A plastic shutter covers the live contacts of a switchboard cradle when the circuit breaker is withdrawn. It slides 26 mm up and down on four fixed points, and each needs a bush that guides it and keeps it from falling forward. That makes 12,000 a year.

Forward from the face of the shield behind the shutter:

- Shutter: 2.5 mm thick, its rear face 0.3 mm in front of the shield. It has upright slots 8.3 mm wide.
- Screw: M4 pan head, 8 mm across and 3.1 mm high. It goes through the bush into the back and is tightened fully; the shutter must stay free.
- Breaker: its rear face comes to 11 mm from the shield when connected. Bush and screw head must fit within that.

Moving the shutter takes about 15 N in all. It must run without grease, indoors, −5 to 40 °C.

The bush is turned from hard-drawn brass bar, and 12,000 a year suit an automatic lathe. Under so light a load brass slides on the plastic shutter without grease. The edges are deburred, so that they don't scrape the shutter.

The bush is a spacer first. Its 8 mm barrel is 3.1 mm long and stands on the shield, so the tightened screw clamps the bush and not the shutter. The shutter is 2.5 mm thick and keeps 0.3 mm free on each face.

Acetal would slide as well and could be moulded, but it doesn't hold that clamp. A fully tightened M4 screw, even of class 4.8, pulls with about 2 kN. On the barrel's 36 mm² that is 56 MPa, and acetal bears only about 20 MPa for years: it would creep, and the screw would work loose in front of live contacts. Hard-drawn brass yields only above about 200 MPa, so it keeps the screw tight.

In the 8.3 mm slot the barrel has 0.3 mm of play, which guides the shutter sideways without binding. The flange is 13 mm across and laps the slot's edges by about 2.3 mm on each side, so the shutter can't come off forward. It also supports the whole 8 mm screw head.

With a flange 1.5 mm thick, the bush ends 4.6 mm from the shield and the screw head 7.7 mm. That leaves 3.3 mm to the connected breaker. The bore is 4.3 mm for the M4 screw.

The model, in OpenSCAD:

```openscad
// Shutter bush, turned from brass: acetal would creep under the screw.

$fn = 96;

bore = 4.3;
edge = 0.2;         // chamfer at both ends

body_d = 8;
body_end = 3.1;
head_d = 13;
head_end = 4.6;

rotate_extrude()
    polygon([
        [bore / 2, 0],
        [body_d / 2 - edge, 0],
        [body_d / 2, edge],
        [body_d / 2, body_end],
        [head_d / 2, body_end],
        [head_d / 2, head_end - edge],
        [head_d / 2 - edge, head_end],
        [bore / 2, head_end]
    ]);
```
